300,000 a year: a cap for the free end of a 3D printer's beam. It covers the belt's idler, and the nozzle wiper's bracket hangs under it.

The beam is 20 wide and 26 high and ends at y −149.5. (Datum: its centre line; x forward, z up; mm.) The idler stays within the beam's outline and reaches y −148.5. On the underside the beam has an M3 thread at x −5.4, y −137.5. The same screw must hold cap and bracket.

The bracket's flat top lies against the cap at z −14.7. It carries a key 4 x 13 and 1.3 high, long side along y, centred on x 3.5, y −141.5. If the head stalls against the wiper, it pushes the bracket away from the column with 47 N along x 13.5, so the bracket must not turn about its screw.

The head comes as near as y −129.5, and the guide rail on the beam's front starts at y −130. Room temperature, in full view.

This is a small visible box that also passes a side load, so moulded PC-ABS with rounded corners fits. It slides over the beam's end and reaches back to y −132, which leaves 2.5 mm to the head and 2 mm to the rail.

Inside, it has 0.3 mm of play at the sides and 0.18 mm underneath at the mouth. Draft takes up nearly all of the lower play toward the floor. The inner corners are filleted, so two ribs 0.8 mm high keep the beam's square end off the fillet.

The single M3 screw clamps bracket and cap to the beam. Alone it would let the bracket swing, since the push acts 18.9 mm to its side. A slot of 4.2 x 13.2 mm takes the bracket's key. Only 8.9 mm to the screw's side, the key's end sees 47 x 18.9 / 8.9 = 100 N, or 100 / (4 x 1.3) = 19 MPa. A slide forms the flat underside with its hole and slot.

The part in FreeCAD (millimetres):

```python
"""Tip cap."""

import math
import FreeCAD as App
import Part
from FreeCAD import Vector

DRAFT = 0.6
CLEAR = {2: 2.4, 2.5: 2.9, 3: 3.4, 4: 4.5}
BEAM_Y = (-149.5, 146)
TIP_Y, TIP_HALF, TIP_SCREW, TIP_KEY = (-152, -132), (11.7, 14.7), (-5.4, -137.5), (3.5, -141.5)
TIP_FLOOR, TIP_FILLET = -150.3, 0.7


def rect(y, u0, u1, v0, v1, r):
    """A rectangle between two pairs of edges in x and z, with rounded corners."""
    c = r * (1 - math.sqrt(0.5))
    # start, middle and end of each corner's arc
    corners = [
        ((u0, v0 + r), (u0 + c, v0 + c), (u0 + r, v0)),
        ((u1 - r, v0), (u1 - c, v0 + c), (u1, v0 + r)),
        ((u1, v1 - r), (u1 - c, v1 - c), (u1 - r, v1)),
        ((u0 + r, v1), (u0 + c, v1 - c), (u0, v1 - r)),
    ]
    corners = [[Vector(u, y, v) for u, v in corner] for corner in corners]
    edges = []
    for corner, following in zip(corners, corners[1:] + corners[:1]):
        edges.append(Part.Arc(*corner).toShape())
        edges.append(Part.LineSegment(corner[2], following[0]).toShape())
    return Part.Wire(edges)


def prism(start, end, u0, u1, v0, v1, r, draft, edge=0):
    """A rounded rectangle extruded along y from start to end; it narrows by the draft, and its end is rounded by edge."""
    d = abs(end - start) * math.tan(math.radians(draft))
    solid = Part.makeLoft([
        rect(start, u0, u1, v0, v1, r),
        rect(end, u0 + d, u1 - d, v0 + d, v1 - d, r - d),
    ], True, True)
    if edge:
        rim = [e for e in solid.Edges if all(abs(p.Y - end) < 1e-5 for p in e.Vertexes)]
        solid = solid.makeFillet(edge, rim)
    return solid


w, h = TIP_HALF
cap = prism(TIP_Y[1], TIP_Y[0], -w, w, -h - 0.3, h, 3, DRAFT, 2.2)
cap = cap.cut(prism(TIP_Y[1], TIP_FLOOR, -10.3, 10.3, -13.18, 13.3, TIP_FILLET + 0.2, 0.55, TIP_FILLET))

# two ribs keep the beam's end off the fillet
ribs = [prism(TIP_FLOOR, BEAM_Y[0], side * 8 - 0.5, side * 8 + 0.5, -3, 3, 0.4, 3) for side in (-1, 1)]
cap = cap.multiFuse(ribs).removeSplitter()

below = Part.makeBox(2 * w + 2, TIP_Y[1] - TIP_Y[0] + 2, 1, Vector(-w - 1, TIP_Y[0] - 1, -h - 1))
cap = cap.cut(below)

screw = Part.makeCylinder(CLEAR[3] / 2, h - 12, Vector(*TIP_SCREW, -h))
key = Part.makeBox(4.2, 13.2, h - 12, Vector(TIP_KEY[0] - 4.2 / 2, TIP_KEY[1] - 13.2 / 2, -h))  # the slot keys the wiper
cap = cap.cut(screw).cut(key)

result = cap
Part.show(result)
```
